- Closes the end of a square steel tube in a lamp's arm and gives its pivot a firm seat.
- The tube is 12 mm outside with 1 mm corners, and 10.4 mm inside. The pivot axis crosses it 6 mm from the end, through 6.2 mm holes in both side walls.
- A friction washer sits on each side wall. Its hollow spigot reaches 4 mm inward from the wall's outer face, measures 5.94 mm at the tip and 6.0 mm at the root, and must stay in by itself. An M4 screw runs through both.
- Load: about 350 N across the pivot when someone leans on the arm.
- It is pushed in by hand or with a small press, and must find its own depth.
- 160,000 a year, eight to a lamp.

At 160,000 a year this is a small moulding, and PA6 is tough enough to be pressed in without cracking.

The body is 10 mm square and slides into the tube freely. Only two narrow ribs, 10.48 mm across, grip the bore, so pressing in takes little force. A 12 mm square head, 1.5 mm thick, stops against the tube's end and puts the hole on the pivot axis.

The cross hole is 5.82 mm in the middle and widens toward both sides, following the draft. The spigots are thus 0.07 to 0.08 mm too big for it and hold by friction. They bear on 3 mm of plug each: 350 / (2 x 3 x 6) = 10 MPa, which nylon carries.

The shape is the same above and below its middle, so it fits either way up.

The model, in OpenSCAD:

```openscad
// Bar plug. Two ribs grip the tube, and the head sets the hole's depth.
//
// The origin is on the pivot axis, 6 mm inside the tube's end; z runs along that axis, and x into the tube.

$fn = 96;

BAR = 12;
BAR_WALL = 0.8;
TAIL = 6;
SPIGOT_D = 6;
PLUG_HEAD = 1.5;
HEAD_R = 1.2;
DRAFT = 0.6;

bore = BAR - 2 * BAR_WALL;
end = -TAIL - PLUG_HEAD;
y = BAR / 2;

module rib(x, length, width, height, angle = DRAFT) {
    inset = 2 * height * tan(angle);
    translate([x, 0, 0])
        linear_extrude(height = height, scale = [1 - inset / length, 1 - inset / width])
            square([length, width], center = true);
}

// A quarter of a drafted cylinder, from +x to +y.
module corner(r, height, angle = DRAFT) {
    rotate_extrude(angle = 90)
        polygon([[0, 0], [r, 0], [r - height * tan(angle), height], [0, height]]);
}

module head() {
    flat = PLUG_HEAD - HEAD_R;
    hull() {
        translate([end + HEAD_R, BAR / 2 - HEAD_R, 0])
            rotate([0, 0, 90])
                corner(HEAD_R, y);
        translate([end + HEAD_R, HEAD_R - BAR / 2, 0])
            rotate([0, 0, 180])
                corner(HEAD_R, y);
        rib(-TAIL - flat / 2, flat, BAR, y);
    }
}

module spigot() {
    r = (SPIGOT_D - 0.18) / 2;
    cylinder(h = y, r1 = r, r2 = r + y * tan(DRAFT));
}

module both_halves() {
    children();
    mirror([0, 0, 1]) children();
}

difference() {
    both_halves() union() {
        head();
        rib(-1, 2 * TAIL, bore - 0.4, bore / 2 - 0.2);
        rib(-4, 0.8, bore + 0.08, bore / 2 + 0.04);
        rib(3.8, 0.8, bore + 0.08, bore / 2 + 0.04);
    }
    both_halves() spigot();
}
```
